- Seals the plastic rear cover of a servo motor to its metal bracket against coolant spray, IP65.
- The bracket's face is a flat regular octagon, 172.8 mm across the flats.
- The cover's rim follows it, 174 mm across outside and 169 mm inside.
- Four M4 screws sit in the octagon's corners at 85.5 mm radius, 90° apart. Round each, the cover has a 13 mm boss with a collar in its middle, 7.5 mm across. The collars stand on the bracket and fix the gap at 1.35 mm.
- A moulded rim may be out of flat by a few tenths, and the screws can't pull it straight.
- Inside, nothing stands beyond 60 mm radius.
- The cover is opened now and then for service.
- 6,000 a year.

With the gap fixed and the rim not quite flat, the gasket has to be soft and thick. Closed-cell nitrile sponge resists coolant and doesn't soak it up. At 2 mm, it is squeezed by a third in the 1.35 mm gap, which leaves some squeeze where the rim stands off.

The outline is the bracket's octagon with 3 mm corners, so nothing sticks out. The band is 6.5 mm wide. The rim presses only the outer 2 mm or so of it.

At each screw the band widens into an ear, 14.5 mm across, which backs the whole boss. The holes are 8 mm, so the 7.5 mm collars pass through and stand on metal. More than 3 mm of sponge remains on both sides of each hole, so water that creeps down a screw can't reach the inside.

A flat shape in soft sheet is cut with a steel-rule die.

The model, in OpenSCAD:

```openscad
// Cover gasket.

$fn = 96;

FLANGE = 174;
DRAFT = 1.5;
TIE_PCD = 171;
PIN_ANGLE = 67.5;
REAR_L = 46;
REAR_PARTING = 24;
GASKET_BAND = 6.5;
GASKET_EAR_D = 14.5;
SPONGE_T = 2;  // closed-cell nitrile sponge
STOP_HOLE = 8;
SLOPE = tan(DRAFT);

function rear_flats(z) = FLANGE - 2 * abs(z - REAR_PARTING) * SLOPE;

module at_cover_screws() {
    for (k = [0:3])
        rotate(PIN_ANGLE + 90 * k)
            translate([TIE_PCD / 2, 0])
                children();
}

// Regular octagon, from its width across the flats.
module octagon(flats) {
    rotate(22.5)
        circle(d = flats / cos(22.5), $fn = 8);
}

module gasket_window() {
    difference() {
        octagon(rear_flats(REAR_L) - 2 * GASKET_BAND);
        at_cover_screws() circle(d = GASKET_EAR_D);
    }
}

module gasket() {
    linear_extrude(SPONGE_T)
        difference() {
            offset(r = 3) offset(delta = -3) octagon(rear_flats(REAR_L));
            gasket_window();
            at_cover_screws() circle(d = STOP_HOLE);
        }
}

gasket();
```
